We need the middle storey of a small steering servo, 20,000 a year. It also has to cool the motor, about 1.5 W in lasting use. Datum: centre of its lower rim, z up.

- Covers of 40.8 × 20.2 mm, corners R1.8, shut on it at z 0 and z 14.8. The lower one has a lip of 39.0 × 18.4, 0.75 high, and at x −20.4 a tongue 6.2 wide that rises to z 0.9 under the strain relief. A circuit board bears up against the case at z 0.9.
- A gear deck of 39.0 × 18.4 rests at z 12.5. From it hang the motor, 17 across and 11.5 long, at x 9.9, and a potentiometer at x −11.4, 16.2 wide across the case and reaching down to z 7.2.
- Four 2 mm screws pass at x ±17.9, y ±7.6.
- A rubber strain relief sits in the end wall at x −20.4, centred at z 2.4. Its neck is 6.6 × 3.5, between flanges 1.2 apart.

It is used outdoors, from −15 to 70 °C.

Heat decides the material. Aluminium 6063-T6 carries it from the motor to the outside, and it extrudes well. Nearly everything here is the same section from top to bottom, so I saw slices from an extrusion, mill them from both ends and anodise them.

The section has a room for the potentiometer and a round seat for the motor. The seat is extruded 0.25 mm a side undersize and bored to 17.2, which leaves 0.1 mm round the can for heat-conducting adhesive. The four screw channels, 2.4 mm wide, open into these two rooms through 1.5 mm slots. The die then needs no thin separate cores for them.

Milled rebates of 39.2 × 18.6 take the lower lip, 0.9 deep, and the deck, 2.3 deep. They leave a rim of 0.8 mm that hides the lip and the deck. A notch 6.4 mm wide, open at the bottom, squeezes the strain relief's neck by 0.2 mm. The end wall is 1.2 mm thick, to fit between its flanges.

CAD program (CadQuery, mm):

```python
"""Middle case."""

import cadquery as cq

LENGTH = 40.8
WIDTH = 20.2
CORNER_R = 1.8
CASE_Z, SEAM_Z = 2.1, 16.9  # the covers shut on the two rims of the middle case
CASE_H = SEAM_Z - CASE_Z
SCREW_X = 17.9
SCREW_Y = 7.6
SCREW_SIDES = [(sx, sy) for sx in (-1, 1) for sy in (-1, 1)]
SECOND_PINION_TEETH, THIRD_WHEEL_TEETH, THIRD_WHEEL_MODULE = 10, 39, 0.4
THIRD_PINION_TEETH, OUTPUT_WHEEL_TEETH, OUTPUT_WHEEL_MODULE = 16, 30, 0.5
OUTPUT_X = -LENGTH / 2 + 9
MIDDLE_X = OUTPUT_X + OUTPUT_WHEEL_MODULE * (OUTPUT_WHEEL_TEETH + THIRD_PINION_TEETH) / 2
MOTOR_X = MIDDLE_X + THIRD_WHEEL_MODULE * (THIRD_WHEEL_TEETH + SECOND_PINION_TEETH) / 2
DECK_FOOT = -2.3
CASE_WALL, RIM_T, RIM_CHAMFER, REBATE_R = 1.2, 0.8, 0.2, 1.6
REBATE_L, REBATE_W = LENGTH - 2 * RIM_T, WIDTH - 2 * RIM_T
LEDGE_H = 3  # ledge for the board, from the servo's underside, which lies CASE_Z below the lower rim
SEAT_D, SEAT_STOCK = 17.2, 0.25  # the motor seat; 0.1 of heat-conducting adhesive joins the can to it
CHANNEL_D, CHANNEL_SLOT, PROFILE_R = 2.4, 1.5, 0.4
LEAD_Z = 4.5
OUTLET_W, OUTLET_H = 6.4, 2 * (LEAD_Z - LEDGE_H)  # notch in the case


def rounded_block(length, width, radius, z0, z1):
    """An upright block from z0 to z1 with rounded corners."""
    return (
        cq.Workplane("XY", origin=(0, 0, z0))
        .rect(length, width)
        .extrude(z1 - z0)
        .edges("|Z")
        .fillet(radius)
    )


def corner_posts(radius):
    """Blocks in the four corners, rounded about the screws."""
    return (
        cq.Workplane("XY")
        .rarray(LENGTH, WIDTH, 2, 2)
        .rect(LENGTH - 2 * (SCREW_X - radius), WIDTH - 2 * (SCREW_Y - radius))
        .extrude(CASE_H)
        .edges("|Z")
        .fillet(radius)
    )


def motor_cylinder(radius):
    """A cylinder about the motor axis, as high as the case."""
    return cq.Workplane("XY", origin=(MOTOR_X, 0, 0)).circle(radius).extrude(CASE_H)


def screw_channel(sx, sy):
    """A round channel for a screw, with a slot towards the inside of the case."""
    r, half_slot = CHANNEL_D / 2, CHANNEL_SLOT / 2
    neck = (r**2 - half_slot**2) ** 0.5
    plane = cq.Plane(origin=(sx * SCREW_X, sy * SCREW_Y, 0), xDir=(-sx, -sy, 0), normal=(0, 0, 1))
    return (
        cq.Workplane(plane)
        .moveTo(2 * CHANNEL_D, half_slot)
        .lineTo(neck, half_slot)
        .threePointArc((-r, 0), (neck, -half_slot))
        .lineTo(2 * CHANNEL_D, -half_slot)
        .close()
        .extrude(CASE_H)
    )


def is_corner(edge):
    """Whether two walls meet at an angle; they run smoothly into each other level with the screws and at y = 0."""
    x, y = abs(edge.Center().x), abs(edge.Center().y)
    return y > 0.01 and abs(x - SCREW_X) > 0.01 and abs(y - SCREW_Y) > 0.01


def case_voids():
    """A room for the electronics, a round seat for the motor, and four open screw channels."""
    x0 = CASE_WALL - LENGTH / 2
    voids = (
        cq.Workplane("XY", origin=((x0 + MOTOR_X) / 2, 0, 0))
        .rect(MOTOR_X - x0, WIDTH - 2 * CASE_WALL)
        .extrude(CASE_H)
        .cut(corner_posts(CHANNEL_D / 2 + CASE_WALL))
        .cut(motor_cylinder(SEAT_D / 2 + CASE_WALL))
        .union(motor_cylinder(SEAT_D / 2 - SEAT_STOCK))
    )
    for sx, sy in SCREW_SIDES:
        voids = voids.union(screw_channel(sx, sy))
    return voids.edges("|Z").filter(is_corner).fillet(PROFILE_R)


piece = (
    rounded_block(LENGTH, WIDTH, CORNER_R, 0, CASE_H)
    .cut(case_voids())
    .cut(motor_cylinder(SEAT_D / 2))
)

# rebates for the bottom cover and the deck
for z0, z1 in ((0, LEDGE_H - CASE_Z), (CASE_H + DECK_FOOT, CASE_H)):
    piece = piece.cut(rounded_block(REBATE_L, REBATE_W, REBATE_R, z0, z1))
rims = piece.faces("<Z or >Z").vals()
rim_edges = [edge for rim in rims for edge in rim.innerWires()[0].Edges()]
piece = piece.newObject(rim_edges).chamfer(RIM_CHAMFER)

# notch for the strain relief
notch = cq.Workplane("XY", origin=(-LENGTH / 2, 0, 0)).box(
    4 * CASE_WALL, OUTLET_W, LEAD_Z + OUTLET_H / 2 - CASE_Z, centered=(True, True, False)
)

result = piece.cut(notch)
```
